Design the lever that lifts and swings one leg of a walking toy. Measure everything inward from its outer pin.

- At 0: a 2 mm steel pin in the leg's fork, 7.5 mm wide inside.
- Near 21 mm: a fixed 2 mm steel pin, the fulcrum, in a swivel's fork 7.4 mm wide. The swivel's window leaves 5.4 mm above and 5.7 mm below this pin.
- Beyond it: an upright 3.9 mm post on a moving carrier, with 5.2 mm between the flat faces above and below.

The post circles, so its distance from the fulcrum varies between 13.9 and 20.5 mm. It is 16.9 mm when the outer arm is 21. The lever tilts 9.5 degrees up and down, and turns about the post as the leg swings.

A 67 N pull down on the foot puts up to 116 N on the post. The pivots are greased. We need 1.2 million a year.

The lever must turn on one pin, slide on the next and rock on a post, all without bushes. Nylon runs well on steel and suits moulding at 1.2 million a year. The piece parts down its middle, and two slides form the eye.

The body is 7 mm wide, for 0.2 mm a side in the swivel, and 8 mm high at the fulcrum. A 2.2 mm slot there lets the post's distance vary from 13.5 to 20.8 mm, just over what the motion asks.

The eye is 4.1 mm across in the middle and flares by about 12 degrees both ways, so it can tilt 9.5 degrees without binding. Its outside is a 5 mm round ridge, which rocks between the flat faces.

The thinnest neck lies 4.4 mm from the post: 116 N × 4.4 mm on 7 by 3 mm gives 49 MPa, near the limit of moist nylon, so the pull needs testing. Pockets on both sides keep the thick middle from sinking.

The part in build123d (millimetres):

```python
"""Upper link. A lever, about its outer pin: it slides and rocks on the swivel's pin, and its eye rides on the moving carrier's post."""

import math
from build123d import *

DRAFT = 1
FINE_DRAFT = 0.6  # the body and its slot
PIN_RUN = 2.2
THROW = 2.8
FULCRUM_R = 33
LINK_L = 21
LINK_W = 7
LINK_H = 8
LINK_END = 3
POST_R, POST_D, EYE_H, SLOT_TRAVEL = 16.3, 3.9, 5, (-3.4, 3.9)  # the carrier's post, and the link's eye and slot


def tan(degrees):
    return math.tan(math.radians(degrees))


INNER_L = math.hypot(FULCRUM_R - POST_R, THROW)  # from an upper link's fulcrum to its eye
X, Y, Z = Vector(1, 0, 0), Vector(0, 1, 0), Vector(0, 0, 1)
CUT, KEEP = Mode.SUBTRACT, Mode.INTERSECT


def rod(at, way, d, length, draft=0):
    """A round body from at along way, which narrows by its draft."""
    place = Plane(at, z_dir=way)
    return Solid.make_cone(d / 2, d / 2 - length * tan(draft), length, place) if draft else Solid.make_cylinder(d / 2, length, place)


def bore(at, way, d, depth, draft=0):
    add(rod(at, way, d, depth, draft), mode=CUT)


def outline(points, radius=0, inset=0):
    with BuildSketch() as sketch:
        with BuildLine():
            Polyline(*points, close=True)
        make_face()
        if inset:
            offset(amount=-inset, kind=Kind.INTERSECTION)
        if radius:
            fillet(sketch.vertices(), radius)
    return sketch.face()


def prism(face, plane, start, end, draft=0):
    """An outline drawn on plane, from level start to level end; it narrows by its draft on the way."""
    first = face.outer_wire()
    if not draft:
        return Solid.extrude(plane.offset(start) * face, plane.z_dir * (end - start))
    last = first.offset_2d(-abs(end - start) * tan(draft), Kind.INTERSECTION)
    return Solid.make_loft([plane.offset(start) * first, plane.offset(end) * last], ruled=True)


def pad(face, plane, start, end, draft=0, mode=Mode.ADD):
    add(prism(face, plane, start, end, draft), mode=mode)


def pad_both(face, plane, middle, start, end, draft=DRAFT):
    """A pad that is drafted both ways from the parting at middle."""
    pad(face, plane, middle, start, draft)
    pad(face, plane, middle, end, draft)


def turned(points, plane=Plane.XZ, axis=Axis.Z):
    return Solid.revolve(plane * outline(points), 360, axis)


def stadium(length, width, at=(0, 0), angle=0):
    with BuildSketch() as sketch:
        with Locations(at):
            SlotOverall(length, width, rotation=angle)
    return sketch.face()


def disc(d, at=(0, 0)):
    return Face(Wire.make_circle(d / 2, Plane((*at, 0))))


def eye_cone(way, length=3):
    """Half of an upper link's eye, which flares so that it can rock on its post."""
    at, r = (-LINK_L - INNER_L, 0, 0), POST_D / 2 + 0.1
    return turned([(0, 0), (0, r), (0.3, r), (3, r + 0.6), (length + 0.1, r + 0.6), (length + 0.1, 0)], Plane(at, x_dir=way, z_dir=X), Axis(at, Y))


eye, half, high = -LINK_L - INNER_L, LINK_W / 2, LINK_H / 2
with BuildSketch() as side:
    add(outline([(0, LINK_END), (-6, LINK_END), (-LINK_L + 8, high), (-LINK_L - 5, high), (eye + 4.4, 1.5), (eye - half - 0.2, 1.5),
                 (eye - half - 0.2, -1.5), (eye + 4.4, -1.5), (-LINK_L - 5, -high), (-LINK_L + 8, -high), (-6, -LINK_END), (0, -LINK_END)]))
    Circle(LINK_END + 0.01)
    add(disc(EYE_H, (eye, 0)))  # the ridge on which the eye rocks
slot = stadium(SLOT_TRAVEL[1] - SLOT_TRAVEL[0] + PIN_RUN, PIN_RUN, (sum(SLOT_TRAVEL) / 2 - LINK_L, 0))
with BuildPart() as link:
    pad_both(side.face(), Plane.XY, 0, -half, half, FINE_DRAFT)
    pad(outline([(eye - half - 0.2, -1.4), (eye - 1.4, -half - 0.2), (5, -half - 0.2), (5, half + 0.2), (eye - 1.4, half + 0.2), (eye - half - 0.2, 1.4)]), Plane.XZ, -6, 6, mode=KEEP)
    for way in (-1, 1):
        pad(slot, Plane.XY, 0, way * half, -FINE_DRAFT, CUT)
        pad(outline([(-3, 1.7), (-LINK_L + 6.5, 2.4), (-LINK_L + 6.5, -2.4), (-3, -1.7)], 0.8), Plane.XY, way * half, way, DRAFT, CUT)
        pad(outline([(-LINK_L - 5.7, 2.4), (eye + 5.6, 0.7), (eye + 5.6, -0.7), (-LINK_L - 5.7, -2.4)], 0.4), Plane.XY, way * half, way, DRAFT, CUT)
    bore((0, 0, -half), Z, PIN_RUN, LINK_W)
    add([eye_cone(Y), eye_cone(-Y)], mode=CUT)

result = link.part
```
